The upper run of a steel track rides over small rollers above the side frame. Design the upright that holds one end of such a roller.

Datum: the top edge of the frame's wall, which is 12 mm thick and on which the upright stands. The roller's axis is 86 mm above it. The inner faces of the two uprights are 176 mm apart; the roller's fixed shaft is 174 long and is shimmed between them. An M16 bolt enters the shaft's end along its axis. The weld leaves some scatter, which the bolt's hole must absorb.

With the drive stalled in reverse, the taut chain presses one roller down with 4.6 kN, so 2.3 kN comes to each upright. Allow 0.5 kN sideways. The shoes pass at least 180 mm above the wall. It lives in mud and rain, and 960 are needed each year.

At 2.3 kN down the load is light; what matters is standing upright on a narrow edge. The bracket is cut by laser from 12 mm S355, the thickness of the wall, so it continues the wall flush on both faces and can be welded along both.

Its foot is 152 mm long, and the plate narrows to 122 mm at the top. A sideways push of 0.5 kN at 86 mm bends the foot by 500 × 86 / (152 × 12² / 6) = 12 MPa.

The bolt hole is 17.5 mm for the M16, which gives 1.5 mm for the scatter of the weld. The plate ends 118 mm above the wall: that leaves 32 mm over the hole's centre for the bolt's washer, and at least 62 mm below the passing shoes. The top corners are rounded by 6 mm. The bolt's seat is kept free of paint, so that the clamp doesn't settle.

The part in CadQuery (millimetres):

```python
"""Carrier bracket, lying flat: y points up from the wall's top edge, z runs through the thickness.
FRAME_TOP and the second numbers in CARRIERS are heights above the ground."""

import cadquery as cq

CARRIERS = [(405, 467), (-395, 467)]
WALL = 12
FRAME_TOP = 381
ROLLER_BOLT_HOLE = 17.5
BRACKET_FOOT, BRACKET_TOP, BRACKET_H = 152, 122, 118

bracket = (
    cq.Workplane("XY")
    .polyline([(-BRACKET_FOOT / 2, 0), (BRACKET_FOOT / 2, 0), (BRACKET_TOP / 2, BRACKET_H), (-BRACKET_TOP / 2, BRACKET_H)])
    .close()
    .extrude(WALL)
    .edges("|Z").edges(">Y")
    .fillet(6)
    .faces(">Z").workplane(origin=(0, 0, 0))
    .pushPoints([(0, CARRIERS[0][1] - FRAME_TOP)])
    .hole(ROLLER_BOLT_HOLE)
)

result = bracket
```
